On a drone's power distribution board, each battery pole arrives at one screw terminal and must spread into the board's copper layers.
- Measure from the terminal's axis, with y toward the middle of the board. The two terminals are 26 mm apart, and 11.5 mm from the board's edge.
- The terminal is a tinned brass bush, 14 mm across, with a spigot of 8.8 mm that passes through into the board.
- Current: 100 A in hover, 150 A as the lasting limit, 330 A for seconds.
- The poles carry up to 50.4 V; keep at least 6 mm between them.
- A metal spacer, 6 mm across, stands 15 mm outboard and 14.5 mm along y.
- Closed, damp-proof housing with vibration.
- 4,000 a year, one for each pole.

Copper foil alone would carry the whole current through a small ring round the terminal. A copper bar soldered flat on the board takes it further in and hands it over along its length.

The bar is 18 × 52 × 1.5 mm, a section of 27 mm². At 150 A that is 5.6 A/mm². Even if all the current ran to the far end, 43 mm from the terminal, the bar would lose only about 0.6 W.

The width is set by what stands beside it: 18 mm leaves 8 mm to the other pole and about 3 mm to the spacer. The 9 mm hole takes the terminal's spigot, and sits 9 mm from the end, so there is as much metal behind it as at its sides.

Cut by laser from sheet and deburred, with 2 mm corners, the bar is tinned so that it solders well and does not tarnish.

The model, in CadQuery:

```python
"""Bus bar. Soldered on the distribution board under a terminal, it spreads the battery's current into the planes."""

import cadquery as cq

TERMINAL_HOLE = 9
BUS_BAR, BUS_BAR_T, BUS_BAR_Y = (18, 52), 1.5, 17  # its middle lies so far ahead of its terminal
corner = 2

result = (
    cq.Workplane("XY")
    .box(*BUS_BAR, BUS_BAR_T, centered=(True, True, False))
    .edges("|Z")
    .fillet(corner)
    .faces(">Z")
    .workplane(origin=(0, 0, 0))
    .moveTo(0, -BUS_BAR_Y)
    .hole(TERMINAL_HOLE)
)
```
